A belt lift's gear motor needs a mount on a flat chassis plate, 100 a year. The motor lies level with its axis 54 mm above the plate; it is 60 mm wide, has a 40 mm pilot and four M5 threads on a 52 mm circle, and its pulley's hub begins 12 mm in front of its face. The belt runs straight up, 32 mm in front of that face, and pulls the shaft with 700 N (two spans of 350 N). The plate offers four M5 threads, 38 mm to each side of the axis, 20 and 46 mm behind the motor's face.

The belt pulls up in front of the motor while the screws hold down behind its face, so the mount is an angle that is bent at its foot. I make it from one 6 mm sheet of S235, cut by laser, bent with a 9 mm inside radius and zinc plated. Steel is three times as stiff as aluminium, and 6 mm leaves another 6 mm to the pulley's hub.

The worst section is the foot at its first row of screws, 52 mm behind the belt: 700 × 52 = 36,400 N mm. The foot is 92 mm wide, less two 5.5 mm holes, so its modulus is 81 × 6² / 6 = 486 mm³ and the stress 75 MPa, a third of yield.

The motor lies over the foot, and a key reaches the foot's screws beside it. The screw holes lie close to the bend and to the 40.2 mm pilot hole, so they are drilled in a jig after bending.

The part in CadQuery (millimetres):

```python
"""Lift bracket. An angle that holds the lift's motor; the origin lies under the outer corner."""

import cadquery as cq

SKIRT_T = 2
ARCH_Z = 160
CHASSIS_Z = ARCH_Z + SKIRT_T
CHASSIS_T = 6
CHASSIS_TOP = CHASSIS_Z + CHASSIS_T
MOTOR_PILOT = 40
MOTOR_PCD = 52
PULLEY_Z = 222
LIFT_BRACKET = (92, 62, 86)
LIFT_BRACKET_T = 6
LIFT_BEND_R = 9
LIFT_FOOT_SCREWS = [(x, y) for x in (-38, 38) for y in (26, 52)]
CLEAR = {2.5: 2.9, 3: 3.4, 4: 4.5, 5: 5.5, 6: 6.6}

t = LIFT_BRACKET_T
width, depth, height = LIFT_BRACKET
bend = LIFT_BEND_R + t

bracket = (
    cq.Workplane("YZ")
    .moveTo(0, height)
    .lineTo(0, bend)
    .tangentArcPoint((bend, 0), relative=False)
    .lineTo(depth, 0)
    .lineTo(depth, t)
    .lineTo(bend, t)
    .tangentArcPoint((t, bend), relative=False)
    .lineTo(t, height)
    .close()
    .extrude(width / 2, both=True)
)

face = cq.Workplane("XZ", origin=(0, 0, PULLEY_Z - CHASSIS_TOP))
bracket = (
    bracket.copyWorkplane(face)
    .pushPoints([(0, 0)])
    .hole(MOTOR_PILOT + 0.2, t)
    .polarArray(MOTOR_PCD / 2, 45, 360, 4)
    .hole(CLEAR[5], t)
    .copyWorkplane(cq.Workplane("XY", origin=(0, 0, t)))
    .pushPoints(LIFT_FOOT_SCREWS)
    .hole(CLEAR[5], t)
)

result = bracket
```
